The soft face of a gripper jaw that lifts 5 kg bags by their gathered necks. Two identical pads face each other.

- Each is held on a flat carrier face, 82 mm deep front to rear and 64 mm high, which is 34 mm from the centre line when open.
- Each jaw closes by 20 mm. The pads should meet just before that, so that they press.
- Necks are 10 to 30 mm thick and up to 55 mm wide, and may enter from the front.
- Each jaw presses with about 165 N at low air pressure and 250 N normally. The bag needs 78 N of hold in all.
- Dust, and a million grips a year. 120 pads a year.

The hold comes from friction: at 0.4, two pads at 165 N give 132 N against 78 N. NBR grips film and paper and wears well. The face curves in two directions, which a simple mould gives at once, and the pad is then bonded to its carrier.

The pad is 15 mm thick, so its face stands 19 mm from the centre line. Open, that leaves 38 mm for the neck. Shut, the pads meet 1 mm before the stroke ends.

Two lands, 3 to 4 mm wide after rounding, meet at front and rear and keep the neck in. Between them a 65 mm long hollow takes it. The hollow is 10.5 mm deep at the top and bottom edges but only 4 mm at half height, so its waist pinches any neck over 8 mm. A 10 mm neck is squeezed by only 2 mm there before the lands meet, so thin necks must be tried. The front flares back by 7 mm to lead the neck in, and the edges round the face are rounded, 1.5 mm at top and bottom and 2 mm at front and rear.

The part in CadQuery (millimetres):

```python
"""Jaw pad. The lands meet when the jaws are shut. The hollow takes the gathered neck of a bag, and its waist pinches any neck over 8 thick."""

import cadquery as cq

JAW_STROKE = 20
JAW_L = 82
JAW_H = 64
PAD_BACK, PAD_LAND, PAD_FLARE, PAD_EDGE = 34, 5, 7, 1.5
PAD_HOLLOW, PAD_WAIST = 10.5, 4  # depth of the hollow at the pad's edges, and at half its height
PAD_SQUEEZE = 1  # the pads meet this far before the end of each jaw's stroke
PAD_FACE = JAW_STROKE - PAD_SQUEEZE


front, rear = PAD_FLARE + PAD_LAND - JAW_L, -PAD_LAND
plan = [(PAD_FACE, 0), (PAD_BACK, 0), (PAD_BACK, -JAW_L), (PAD_FACE + PAD_FLARE, -JAW_L), (PAD_FACE, PAD_FLARE - JAW_L)]
pad = (
    cq.Workplane("XY", origin=(0, 0, -JAW_H / 2))
    .polyline(plan)
    .close()
    .extrude(JAW_H)
    .edges("|Z")
    .edges("not >X")
    .fillet(2)
)

sections = [
    cq.Workplane("XY", origin=(0, 0, z))
    .moveTo(PAD_FACE, front)
    .threePointArc((PAD_FACE + depth, (front + rear) / 2), (PAD_FACE, rear))
    .lineTo(0, rear)
    .lineTo(0, front)
    .close()
    .val()
    for z, depth in ((-JAW_H / 2, PAD_HOLLOW), (0, PAD_WAIST), (JAW_H / 2, PAD_HOLLOW))
]
hollow = cq.Workplane(obj=cq.Solid.makeLoft(sections))

result = pad.cut(hollow).faces("<Z or >Z").edges("not >X").fillet(PAD_EDGE)
```
